Hydraulic cylinders on an underwater manipulator's wrist have their hose fittings on top, where they hit steelwork first. Each needs a cover; 80 a year.

Distances are from the tail pin along the cylinder, and from its axis, in mm.

- The barrel is up to 58 in diameter and ends at 203, where the rod comes out.
- Two port blocks, 24 wide, have flat tops 43 above the axis, with M6 threads at 60 and 170.
- Two 8 mm hoses run beside the blocks, 35 above the axis and reaching 42 out to the side.
- The cover moves with the barrel. It must come off with a hex key, and mustn't trap silt.
- It meets knocks and salt water, but no steady load.

The port blocks already offer two flat seats with threads, so the simplest cover is a channel that sits on them, held by two M6 screws through 6.6 mm holes.

It is laser-cut from 3.04 mm 5052-H32, which bends without cracking at the 4 mm inside radius used here, and has two bends. Inside it is 89.9 mm wide, so the hoses keep about 3 mm from the flank, whichever side they run on. The flanks reach down to 6 mm above the axis and shield both blocks and hoses from the side.

It runs from 36 to 250 mm. That covers both fittings and goes 47 mm past the end of the barrel, over the seal and the first stretch of rod.

Four windows of 36 × 22 mm in the top let water and silt pass. The underside is open. After tumbling, which takes off the sharp edges, the guard is hard anodised.

The part in FreeCAD (millimetres):

```python
"""Cylinder guard."""

import FreeCAD as App
import Part
from FreeCAD import Vector

CLEAR = {3: 3.4, 4: 4.5, 6: 6.6, 8: 9, 10: 11, 12: 13.5, 16: 17.5}  # ISO 273 medium
SHEET = 3.04
RAM_BOSSES, RAM_BOSS_H = (60, 170), 43
GUARD_X, GUARD_W, GUARD_Z, GUARD_BEND = (36, 250), 96, 6, 4
GUARD_WINDOWS, GUARD_WINDOW = [(x, y) for x in (128, 205) for y in (-21, 21)], (36, 22, 6)


def bent_block(half_width, top, radius):
    """A block along the guard, from its open side up to top, with its two long top edges rounded."""
    block = Part.makeBox(GUARD_X[1] - GUARD_X[0], 2 * half_width, top - GUARD_Z,
                         Vector(GUARD_X[0], -half_width, GUARD_Z))
    edges = [e for e in block.Edges
             if abs(e.CenterOfMass.z - top) < 0.01 and abs(e.CenterOfMass.y) > half_width - 0.01]
    return block.makeFillet(radius, edges)


def window(x, y):
    """A window with rounded corners, centred on x, y, through the top sheet."""
    length, width, radius = GUARD_WINDOW
    block = Part.makeBox(length, width, SHEET, Vector(x - length / 2, y - width / 2, RAM_BOSS_H))
    return block.makeFillet(radius, [e for e in block.Edges if e.BoundBox.ZLength > SHEET / 2])


inner, top = GUARD_W / 2 - SHEET, RAM_BOSS_H + SHEET
guard = bent_block(GUARD_W / 2, top, GUARD_BEND + SHEET).cut(bent_block(inner, RAM_BOSS_H, GUARD_BEND))

cuts = [window(x, y) for x, y in GUARD_WINDOWS]
cuts += [Part.makeCylinder(CLEAR[6] / 2, SHEET, Vector(x, 0, RAM_BOSS_H)) for x in RAM_BOSSES]
guard = guard.cut(cuts).removeSplitter()

result = guard
Part.show(result)
```
